- Foot and floor of an oil sump for a twin-output worm gear reducer, 25 a year.
- Stands on a flat machined bed, drilled to suit, and is held by 5/8 in bolts. Foot room: 750 × 370 mm.
- Standing on it, measured from the plate's centre:
  - side walls 616 mm long, from 92 to 104 mm either side of the middle
  - end walls 184 mm wide, outer faces at ±327 mm along
  - four ribs, reaching ±148 mm across, at ±152.4 mm along
  - a drain pad against one side wall, reaching 119 mm across
  - a bearing pedestal in the middle, 144 mm across and 30 mm along.
- A drain cock hangs on the drain pad's side, 128 mm off centre and halfway along, its underside 51 mm above the plate.
- The pedestal pushes down with up to 7 kN; the side walls pull up equally.
- Carries up to 400 kg plus 13 litres of oil.
- With one output idle, 865 N m tries to tip the unit lengthwise.
- The user may dowel it to the bed after alignment.

The plate has to tie the walls and pedestal together and sit flat on the bed. It is flame-cut from S235, which welds readily, and its foot is faced only after the sump is welded, because welding pulls a plate out of flat.

At 330 × 675 mm it leaves 17 mm outside the ribs and 10.5 mm outside the end walls for fillet welds, well inside the foot limit.

The pedestal ends 20 mm short of each side wall. If a strip only 30 mm wide carried its load, 3,500 N × 20 mm / (30 × 22² / 6) gives 29 MPa in the 22 mm thickness.

Six 17.5 mm holes take the 5/8 in bolts. They lie 135 mm off centre, outside the walls and clear of the ribs, so a spanner reaches them. The middle one on the drain pad's side lies under the cock: a 2 in bolt, 61 mm long with its head, won't go in through the 51 mm there, so this hole takes a stud and nut. The end rows are 576 mm apart, so tipping adds 865 / 0.576 = 1.5 kN, shared by two bolts. Two 10 mm pilot holes at opposite corners serve for dowelling.

CAD program (FreeCAD, mm):

```python
"""Base plate."""

import FreeCAD as App
import Part
from FreeCAD import Vector

BASE_W, BASE_L, BASE_T = 330, 675, 22
FOOT_X, FOOT_PITCH, FOOT_D = 135, 288, 17.5  # for 5/8 in holding-down bolts; under the cock a stud and nut
PILOT_X, PILOT_Y, PILOT_D = 146, 320, 10  # pilot holes for dowelling to the bed

plate = Part.makeBox(BASE_W, BASE_L, BASE_T, Vector(-BASE_W / 2, -BASE_L / 2, 0))
upright = [e for e in plate.Edges if e.BoundBox.ZLength > BASE_T / 2]
plate = plate.makeFillet(5, upright)

holes = [
    Part.makeCylinder(FOOT_D / 2, BASE_T + 2, Vector(x, y, -1))
    for x in (-FOOT_X, FOOT_X)
    for y in (-FOOT_PITCH, 0, FOOT_PITCH)
]
holes += [
    Part.makeCylinder(PILOT_D / 2, BASE_T + 2, Vector(x, y, -1))
    for x, y in ((-PILOT_X, PILOT_Y), (PILOT_X, -PILOT_Y))
]
plate = plate.cut(holes)

result = plate
Part.show(result)
```
